Needed: the pin of a small hinge that lets a thigh frame swing sideways under a hip joint.

- The fork is 38 mm wide outside and 24.2 mm between its cheeks, with 6 mm reamed bores in both.
- Between the cheeks, a tongue turns on two polymer bushes of 6 mm bore, each 10 mm long. Their outer ends are 24 mm apart.
- Motion: 30 degrees out and 10 in, with every step.
- Worst loads, one at a time: a 25 Nm moment that tips the tongue along the pin, and 1.9 kN square to the pin.
- The pin goes in from the front. A dealer must be able to take it out with hand tools.
- Nothing limits it before or behind the fork, but clothing brushes past.
- Sweat and dust. 400 a year.

Sweat and a running bush call for stainless, and 303 turns cleanly in one setting. The shank is 5.97 mm, a sliding fit in cheeks and bushes. A head 9 mm across and 1.5 mm thick stops it at the front. Behind the fork, a groove 5 mm in diameter and 0.75 mm wide takes a standard retaining clip. It starts 38.2 mm from the head, which leaves the fork a little end play. A 0.5 mm chamfer leads the pin through the bushes.

The square load is the hard case. With the forces at the middles of cheeks and bushes, each cheek takes 1,900 / 2 = 950 N. Over 8.55 mm that makes 8.1 Nm, or about 390 MPa in the shank. The tipping moment gives about 330 MPa. Soft 303 would yield, so the bar has to be cold-drawn, and both cases have to be proved by test. The clip groove lies outside the fork, where there is no bending.

The part in build123d (millimetres):

```python
"""Hinge pin."""

from build123d import *

HINGE_BUSH = (6, 8, 10, 12, 1)
PIN_D = HINGE_BUSH[0]
PIN_HEAD = (9, 1.5)
PIN_GROOVE = (5, 0.75)
KNUCKLE_W = 38
PIN_GROOVE_Z = -KNUCKLE_W - 0.2


def hinge_pin_outline():
    head, shaft, groove, end = PIN_HEAD[0] / 2, PIN_D / 2 - 0.015, PIN_GROOVE[0] / 2, PIN_GROOVE_Z - PIN_GROOVE[1] - 1.8
    return [(0, end), (shaft - 0.5, end), (shaft, end + 0.5), (shaft, PIN_GROOVE_Z - PIN_GROOVE[1]), (groove, PIN_GROOVE_Z - PIN_GROOVE[1]), (groove, PIN_GROOVE_Z), (shaft, PIN_GROOVE_Z), (shaft, 0), (head, 0), (head, PIN_HEAD[1]), (0, PIN_HEAD[1])]


outline = hinge_pin_outline()

with BuildPart() as piece:
    with BuildSketch(Plane.XZ):
        Polygon(*outline, align=None)
    revolve(axis=Axis.Z)

result = piece.part
```
